Inside a hollow column, 590 mm wide and 200 mm deep between its walls, something has to back up the front wall. Outside, a bracket carries the lower bearing of a heavy swing pillar. The pillar's weight, 117 kN, hangs 365 mm in front of that wall. The bracket is 280 mm high where it meets the wall, so its upper plate pulls there with up to 117 × 0.365 / 0.28 = 153 kN, over a width of 320 mm in the middle. That plate is 25 mm thick, and its underside is your height datum. When the arm stands crosswise, the bearing also pushes sideways with 105 kN, at the same 365 mm.

Hoses and cables climb through the column in two bundles of up to 60 mm, 230 mm to each side of the middle and centred in its depth. The column is closed for good after welding. One per vehicle, 12 vehicles a year.

A 25 mm wall pulled in its middle would bulge. A plate behind it, level with the bracket's upper plate, passes the pull on to the column's side walls. So its underside lies on the same height, and it fills the column: 590 × 200 mm.

I treat it as a flat beam, 200 mm deep, between the side walls. 153 kN over the middle 320 mm gives 76.5 × (295 − 80) = 16,400 N m. At 20 mm thickness the section modulus is 133,000 mm³, so the stress is 123 MPa, even without help from the rear wall. The sideways push turns the bracket with 105 × 0.365 = 38 kN m; if this plate took all of that too, the stress would be about 140 MPa. S355 is comfortable with that.

The bundles pass through two 70 mm holes at 230 mm from the middle. There the bending has fallen to 9 kN m at most, and 65 mm of plate remain in front of and behind each hole, with 30 mm between it and the side wall.

It is laser-cut, stays flat, and is welded to all four walls before the column is closed.

CAD program (CadQuery, mm):

```python
"""Column floor."""

import cadquery as cq

SIDES = (-1, 1)
COLUMN_WIDE, COLUMN_BACK, COLUMN_FRONT = 640, -610, -365
COLUMN_SIDE_T = 25
COLUMN_BACK_T = 20
COLUMN_FRONT_T = 25
COLUMN_IN = COLUMN_WIDE - 2 * COLUMN_SIDE_T
COLUMN_ROOM = (COLUMN_BACK + COLUMN_BACK_T, COLUMN_FRONT - COLUMN_FRONT_T)
FLOOR_T = 20
WAY_D, WAY_X = 70, 230  # ways for hoses and cables: diameter, distance from the middle

floor = (
    cq.Workplane("XY")
    .rect(COLUMN_IN, COLUMN_ROOM[1] - COLUMN_ROOM[0])
    .pushPoints([(s * WAY_X, 0) for s in SIDES])
    .circle(WAY_D / 2)
    .extrude(FLOOR_T)
)

result = floor
```
